- Keeps a shaft seal and two rod guides in the wet face of a model submarine's sealed cylinder.
- Datum: the shaft's axis on that face; y sideways, z up.
- Seal: 11 mm across, flush with the face. Its inner 7.2 mm is lip and must stay free.
- Rod guides: flanges 8 mm across, flush, at y ±16, z 16. A 3 mm rod slides through each.
- Threads: three M3 on a circle of 18 mm, one at the top.
- A coupling 9 mm across turns 3 mm in front of the face. The fixed shroud round it, 14.5 mm across, ends 4 mm in front of the face. A bracket 18 mm wide starts 21 mm above the axis.
- Load: 0.3 bar from inside during a leak test, plus the drag of the rods' O-rings.
- Chlorinated water; 20 a year.

The forces are tiny: 0.3 bar on an 11 mm seal is 3 N. What matters is reaching all three things with one flat piece that fits behind the coupling. I laser-cut it from 1.5 mm stainless 316, which leaves 1.5 mm to the coupling's end and needs no coating in pool water. Its screws need button heads: 1.65 mm high, they stop 0.85 mm short of the shroud, while 3 mm cap heads would strike it.

The middle is a disc of 25 mm, so its three clearance holes keep 1.8 mm of metal outside them. The central bore is 7.6 mm: it clears the lip and still overlaps the seal by 1.7 mm all round.

Two arms, 11 mm wide, run out at 45° to the rod guides and pass the bracket on both sides. Each ends in a 4 mm eye, small enough to hold the 8 mm flange. It leaves 0.5 mm all round the rod, but the play in the screw holes lets the eyes swing just as far, so centre them on the rods before tightening the screws. The corners between arms and disc have 2 mm fillets. Tumbling takes off the burrs, which would otherwise lift the plate off the seal.

The part in build123d (millimetres):

```python
"""Retaining plate. Its middle holds the lip seal, its arms the rod guides.

Here x runs sideways and y up; the plate lies on the cylinder's face at z = 0, and z points to the coupling.
"""

import math
from build123d import *

M3_CLEAR = 3.4
TILLER = 16  # the rods' distance from the shaft's axis, both sideways and up
PLATE_D, PLATE_T, PLATE_BORE, PLATE_PCD, PLATE_ARM_W, PLATE_EYE = 25, 1.5, 7.6, 18, 11, 4


def circle_of(pcd, count, start=0):
    return [(pcd / 2 * math.cos(a), pcd / 2 * math.sin(a)) for a in (math.radians(start + k * 360 / count) for k in range(count))]


PLATE_HOLES = circle_of(PLATE_PCD, 3, 90)
ROD_HOLES = [(TILLER, TILLER), (-TILLER, TILLER)]

with BuildPart() as plate:
    with BuildSketch() as outline:
        Circle(PLATE_D / 2)
        for x, y in ROD_HOLES:
            SlotCenterPoint((x / 2, y / 2), (x, y), PLATE_ARM_W)
        fillet([v for v in outline.vertices() if v.Y > 0 and abs(math.hypot(v.X, v.Y) - PLATE_D / 2) < 0.01], 2)
        with Locations(*ROD_HOLES):
            Circle(PLATE_EYE / 2, mode=Mode.SUBTRACT)
        Circle(PLATE_BORE / 2, mode=Mode.SUBTRACT)
        with Locations(*PLATE_HOLES):
            Circle(M3_CLEAR / 2, mode=Mode.SUBTRACT)
    extrude(amount=PLATE_T)

result = plate.part
```
